A toy robot's AAA cell drops out of its underside through an opening 48.2 by 11.3 mm, which this part closes; 50,000 are needed a year. Measured from the opening's centre on the outer face, with x along the cell, there is a 6.7 mm round pocket at (28.8, −1.4), 3.1 mm deep, joined to the opening and ending at a boss for a 2 × 8 mm screw with a neck 1.4 mm thick and 2.6 long (head 3.8 by 1.7 mm); at the other end a slot 6.6 mm wide runs to the edge of the 1.4 mm floor at x −26, with 1.35 mm of headroom above that floor. The largest cell's underside lies 1.45 mm above the outer face, the closure may open only with a screwdriver, and the screw must not come loose from it.

One screw is enough if the far end hooks in. The cover is a 1.2 mm ABS strip, 47.9 by 11 mm, which leaves 0.15 mm all round and clears the cell by 0.25.

At one end a tongue 6 mm wide steps up and lies 1.8 mm over the floor's edge. It is 1.05 mm thick, so it has 0.15 mm of play below and above and can be tilted in.

At the other end a 6.4 mm lug fills the pocket up to the boss. Its recess is 1.9 mm deep and sinks the screw's head below the surface, with 1.2 mm of plastic left under the head. The hole there is 1.7 mm: the 2 mm thread is driven through it once, then the 1.4 mm neck turns freely and the thread cannot drop back out. Undoing the screw lifts the cover with it.

Injection moulding forms tongue, lug and recess in one shot without side cores.

The part in build123d (millimetres):

```python
"""Battery cover, placed as in the robot: z points up from the table, into the robot.
The centre of the opening on the outer face is at (0, CELL_Y, BELLY) = (0, 14.4, 2.5)."""

from build123d import *

WALL = 1.4
RIB = 1.2
DRAFT = 1
SCREW_L = 8
CAPTIVE_D = 1.7
WELL_D = 4.2
SUNK = 1.9
BELLY = 2.5
FLOOR = BELLY + WALL
CELL_Y = 14.4
POCKET_L = 48.2
POCKET_W = 11.3
COVER_PLAY, COVER_SCREW, LUG_D, TONGUE_W, TONGUE_L = 0.15, (28.8, 13), 6.4, 6, 1.8
LUG_TOP = BELLY + SUNK + RIB
TONGUE_X = -POCKET_L / 2 - RIB - 0.7  # edge of the floor that the tongue lies on
TONGUE_TOP = FLOOR + RIB


def level(z):
    return Plane.XY.offset(z)


def patch(z, x0, x1, y0, y1):
    """A level rectangle between two x and two y."""
    with BuildSketch(level(z)) as sketch:
        with Locations(((x0 + x1) / 2, (y0 + y1) / 2)):
            Rectangle(abs(x1 - x0), abs(y1 - y0))
    return sketch.sketch


def discs(z, places, diameter):
    """Level circles at some places."""
    with BuildSketch(level(z)) as sketch:
        with Locations(*places):
            Circle(diameter / 2)
    return sketch.sketch


def lug_outline(z, width):
    """The cover's neck and screw lug."""
    with BuildSketch(level(z)) as sketch:
        with Locations(COVER_SCREW):
            Circle(width / 2)
            Rectangle(COVER_SCREW[0] - POCKET_L / 2 + 0.5, width, align=(Align.MAX, Align.CENTER))
    return sketch.sketch


# A strip with a screw lug at one end and a tongue at the other
half_l, half_w = POCKET_L / 2 - COVER_PLAY, POCKET_W / 2 - COVER_PLAY
riser = TONGUE_X + 2 * COVER_PLAY
with BuildPart() as cover:
    with BuildSketch(level(BELLY)):
        add(patch(0, -half_l, half_l, CELL_Y - half_w, CELL_Y + half_w))
        add(lug_outline(0, LUG_D))
    extrude(amount=RIB)
    with BuildSketch(Plane.XZ.offset(-CELL_Y)):  # tongue, stepped up onto the floor
        Polygon((riser, BELLY), (-half_l, BELLY), (-half_l, BELLY + RIB), (riser + RIB, BELLY + RIB), (riser + RIB, TONGUE_TOP),
                (TONGUE_X - TONGUE_L, TONGUE_TOP), (TONGUE_X - TONGUE_L, FLOOR + COVER_PLAY), (riser, FLOOR + COVER_PLAY), align=None)
    extrude(amount=TONGUE_W / 2, both=True)
    screw = [COVER_SCREW]
    extrude(discs(BELLY + RIB, screw, LUG_D), LUG_TOP - BELLY - RIB, taper=3)
    extrude(discs(BELLY, screw, WELL_D), SUNK, taper=DRAFT, mode=Mode.SUBTRACT)
    extrude(discs(BELLY, screw, CAPTIVE_D), SCREW_L, mode=Mode.SUBTRACT)

result = cover.part
```
